- Keeps hands from reaching over the top of a busbar-mounted fuse switch to the live top bar, and lets warm air out.
- Datum: middle of the switch base's front rim; sizes run back toward the bars and up.
- Base side walls: inner faces 50.9, at the rear corners where the guard goes in, and outer faces 52.9 either side of centre. Their rear corners are cut away from 46.5 to 50 back and from 62 to 89.6 up. Each has a 4.5 mm hole at 41.7 back, 76 up.
- The terminal hood in front is 97.2 up. Its top ends 39 back, its sides 45 back.
- Bars' front faces are 70 back. The top bar's spring clip reaches 74.3 up and, with thick bars, 88 back.
- Goes on from behind, without tools.
- Flame-retardant and insulating, for 55 °C air above 12 W fuses.
- 30,000 a year.

The guard has to bridge from behind the hood to the bars, then pass over the clip. That gives a stepped shape: a plate at the hood's height, a 2 mm riser, and a foot at 75.7 up, 1.4 mm above the clip. The foot runs to 94.2 back, past the clip on thick bars.

It is moulded in PA6-GF30 V0, which insulates and resists flame, and which lets the fastening be part of the piece. At each side a tongue fills the cut-away corner of the base, flush with its wall. An ear inside the wall carries a 4.3 mm round stud, which ends 51.6 from centre and so snaps 0.7 mm into the hole. A ramp at the stud's front lets it slide in from behind.

Plate and foot are slotted for air. The slots are 3 mm wide and the outer openings about 4, far too narrow for a finger. The gap between the hood's top and the plate is 7.5 mm, still too narrow for a 12 mm finger. The mould needs a stepped parting and two slides for the sides.

The part in CadQuery (millimetres):

```python
"""Upper guard."""

import cadquery as cq

DRAFT = 0.6
WALL = 2
WALL_R, RIB_R = WALL / 2, WALL / 4  # inside corners between walls, and at ribs and seats
SIDE, SIDE_IN, BASE_END, BASE_BACK = 52.9, 50.4, 89.6, 50
TONGUE_Y, TONGUE_Z = 46.5, 62
GUARD_CATCH = (41.7, 76)
CATCH_D = 4.5
BAR_Y = 70
HOOD_END = 97.2
GUARD_HALF, GUARD_Y, SOLE_Y = 51, (TONGUE_Y, 67.7), (68.7, 94.2)
UPPER_FOOT = 75.7
FOOT_THICK = 2.3
FOOT_LIP = 3


def block(x, y, z, draft=DRAFT):
    """A drafted box: along z it narrows from the first size of that pair to the second."""
    plane = cq.Plane((sum(x) / 2, sum(y) / 2, z[0]), (1, 0, 0), (0, 0, z[1] - z[0]))
    return cq.Workplane(plane).rect(abs(x[1] - x[0]), abs(y[1] - y[0])).extrude(abs(z[1] - z[0]), taper=draft)


def vents(rows, start, end):
    """Two slots in each row, to be cut from a plate."""
    return (
        cq.Workplane("XY", origin=(0, 0, start))
        .pushPoints([(11, y) for y in rows]).rect(19, 3)
        .pushPoints([(31.25, y) for y in rows]).rect(9.5, 3)
        .extrude(end - start)
    )


def stud(place, start, end, front, rear):
    """A round catch for a hole in the base's side, with ramps of these lengths at its front and rear edges."""
    r = CATCH_D / 2 - 0.1
    ramps = (
        cq.Workplane("XY", origin=(0, *place))
        .polyline([(start, -r - 0.3), (end, front - r), (end, r - rear), (start, r + 0.3)]).close()
        .extrude(CATCH_D, both=True)
    )
    return cq.Workplane("YZ", origin=(start, *place)).circle(r).extrude(end - start).intersect(ramps)


foot = UPPER_FOOT
lip = (UPPER_FOOT + FOOT_THICK, UPPER_FOOT + FOOT_THICK + FOOT_LIP)

under = HOOD_END - WALL
plate = (
    block((0, GUARD_HALF), GUARD_Y, (under, HOOD_END), 0)
    .cut(block((44, 48.3), (50.5, 63), (under, HOOD_END), 0))
    .cut(
        cq.Workplane("XY", origin=(0, 0, under))
        .polyline([(39.3, GUARD_Y[1]), (39.3, 66), (42, 66), (44, GUARD_Y[1])]).close()
        .extrude(WALL)
    )
    .cut(vents((49.7, 55.7, 61.7), under, HOOD_END))
    .cut(block((39.3, 41.5), GUARD_Y, (HOOD_END, HOOD_END - 0.7), 0))  # break-off groove
)
sole = (
    block((0, GUARD_HALF), SOLE_Y, (foot, lip[0]), 0)
    .cut(block((44, 48), (75, 84.5), (foot, lip[0]), 0))
    .cut(vents((76, 82, 88), foot, lip[0]))
)
half = (
    plate.union(sole)
    .union(block((GUARD_HALF - WALL, GUARD_HALF), GUARD_Y, (under, BASE_END + 0.5)))
    # The tongue fills the base's rear corner; its ear snaps into the side wall from within
    .union(block((GUARD_HALF - WALL, SIDE), (GUARD_Y[0], BASE_BACK + 0.2), (BASE_END, TONGUE_Z + 0.5)))
    .union(block((GUARD_HALF - WALL, SIDE_IN + 0.35), (GUARD_CATCH[0] - 3.5, TONGUE_Y + 1), (BASE_END, GUARD_CATCH[1] - 3.5)))
    .union(block((GUARD_HALF - WALL + 0.1, GUARD_HALF - 0.1), (GUARD_Y[0] + 0.1, BASE_BACK + 0.2), (BASE_END, BASE_END + 0.5), 0))
    .union(stud(GUARD_CATCH, SIDE_IN, SIDE_IN + 1.2, 2, 0.1))
)
riser = (
    cq.Workplane("YZ")
    .polyline([
        (GUARD_Y[1] - 1.4, HOOD_END),
        (GUARD_Y[1] + 0.6, HOOD_END),
        (SOLE_Y[0] + 0.6, foot),
        (SOLE_Y[0] - 1.4, foot),
    ]).close()
    .extrude(37.8, both=True)
)
guard = (
    half.union(half.mirror("YZ"))
    .union(block((-GUARD_HALF, GUARD_HALF), (SOLE_Y[0], BAR_Y - 0.1), lip, 0))
    .union(riser)
)

# Inside corners: riser to plate, side walls to plate, lip to sole
nearest = cq.selectors.NearestToPointSelector
wall_y = sum(GUARD_Y) / 2
guard = guard.edges(nearest((0, GUARD_Y[1] - 1.3, under))).fillet(WALL_R)
guard = guard.edges(
    nearest((GUARD_HALF - WALL, wall_y, under)) + nearest((WALL - GUARD_HALF, wall_y, under))
).fillet(RIB_R)
guard = guard.edges(nearest((0, BAR_Y - 0.1, lip[0]))).fillet(RIB_R)

for side in (-1, 1):
    guard = guard.union(block((side * 37.8, side * 39.3), GUARD_Y, (HOOD_END, HOOD_END + 0.6), 0))

result = guard
```
